Inside a round steel housing, two M3 nuts with spring washers hold a mains inlet that is fitted from outside. They need a flat, square seat, and the housing's inner face is a hollow curve of 99.2 mm radius, upright. Provide that seat.

From the inlet's centre the screws lie 20 mm to each side, parallel to one another. At the screws, each reaches 6.2 mm inward past the wall's inner face. Out of that come the spring washer, 6.2 mm across and 0.8 mm thick, and the nut, 2.4 mm high, which should be filled with thread. The inlet's body comes through between them, 27.1 × 19.6 mm with 2 mm corners, and carries live tabs further in.

The connector is pulled out with up to 50 N. The inside of the housing is warm and dry. Yearly need: 6,000.

At the screws the wall lies 12° askew to them, so a nut set straight on it bears on one edge and works loose. This frame turns the curve into a flat: one face is rounded to 99.2 mm to lie in the wall, the other is plane for the washers.

The screw length settles the thickness. Of the 6.2 mm that reaches inside, washer and nut take 3.2, which leaves 3.0 mm. I make the frame 2.2 mm thick at the screws, so the thread passes right through the nut with 0.8 mm to spare. The curve then gives 4.2 mm at the middle and 1 mm at the tips.

I join both seats in one piece round the inlet's body, with a 27.5 × 20 mm window. It cannot turn as the nuts are driven, and there is one part to handle instead of two.

It is moulded in glass-filled nylon, which insulates near the live tabs and resists creep under the nuts. The tool parts at the flat face, with 1° of draft.

CAD program (CadQuery, mm):

```python
"""Inlet backing, laid on its flat face: from the inlet's centre, z points outward to the wall and y up the housing."""

import math

import cadquery as cq

SHEET = 0.8
BASE_R = 100
WALL_R = BASE_R - SHEET
CLEAR_D = 3.4
INLET_W = 50
INLET_H = 24
INLET_CORE = 29
INLET_SCREWS = 40
INLET_CUT = (27.5, 20)
INLET_CUT_R = 2
BACKING_T = 4.2
SADDLE_DRAFT = 1
EARS = [(x, 0) for x in (-INLET_SCREWS / 2, INLET_SCREWS / 2)]


def inlet_flange():
    """The outline of the inlet's flange."""
    corner_r = 2
    ear_r = (INLET_W - INLET_SCREWS) / 2
    cx, cy = INLET_CORE / 2 - corner_r, INLET_H / 2 - corner_r
    ear_x = INLET_SCREWS / 2

    # direction square to the line that touches both the corner and the ear
    dx, dy = ear_x - cx, -cy
    a = math.atan2(dy, dx) + math.acos((corner_r - ear_r) / math.hypot(dx, dy))
    m = (a + math.pi / 2) / 2

    tx, ty = cx + corner_r * math.cos(a), cy + corner_r * math.sin(a)
    mx, my = cx + corner_r * math.cos(m), cy + corner_r * math.sin(m)
    ex, ey = ear_x + ear_r * math.cos(a), ear_r * math.sin(a)

    return (
        cq.Workplane("XY")
        .moveTo(-cx, -INLET_H / 2)
        .lineTo(cx, -INLET_H / 2)
        .threePointArc((mx, -my), (tx, -ty))
        .lineTo(ex, -ey)
        .threePointArc((INLET_W / 2, 0), (ex, ey))
        .lineTo(tx, ty)
        .threePointArc((mx, my), (cx, INLET_H / 2))
        .lineTo(-cx, INLET_H / 2)
        .threePointArc((-mx, my), (-tx, ty))
        .lineTo(-ex, ey)
        .threePointArc((-INLET_W / 2, 0), (-ex, -ey))
        .lineTo(-tx, -ty)
        .threePointArc((-mx, -my), (-cx, -INLET_H / 2))
        .close()
    )


wall_r = WALL_R
wall_z = BACKING_T - WALL_R

opening = (
    cq.Workplane("XY")
    .placeSketch(cq.Sketch().rect(*INLET_CUT).vertices().fillet(INLET_CUT_R))
    .extrude(BACKING_T + 1, taper=-SADDLE_DRAFT)
)
wall = (
    cq.Workplane("XZ", origin=(0, 0, wall_z))
    .circle(wall_r)
    .extrude(INLET_W / 2, both=True)
)
holes = (
    cq.Workplane("XY")
    .pushPoints(EARS)
    .circle(CLEAR_D / 2)
    .extrude(BACKING_T + 1)
)

result = (
    inlet_flange()
    .extrude(BACKING_T + 1, taper=SADDLE_DRAFT)
    .cut(opening)
    .intersect(wall)
    .cut(holes)
)
```
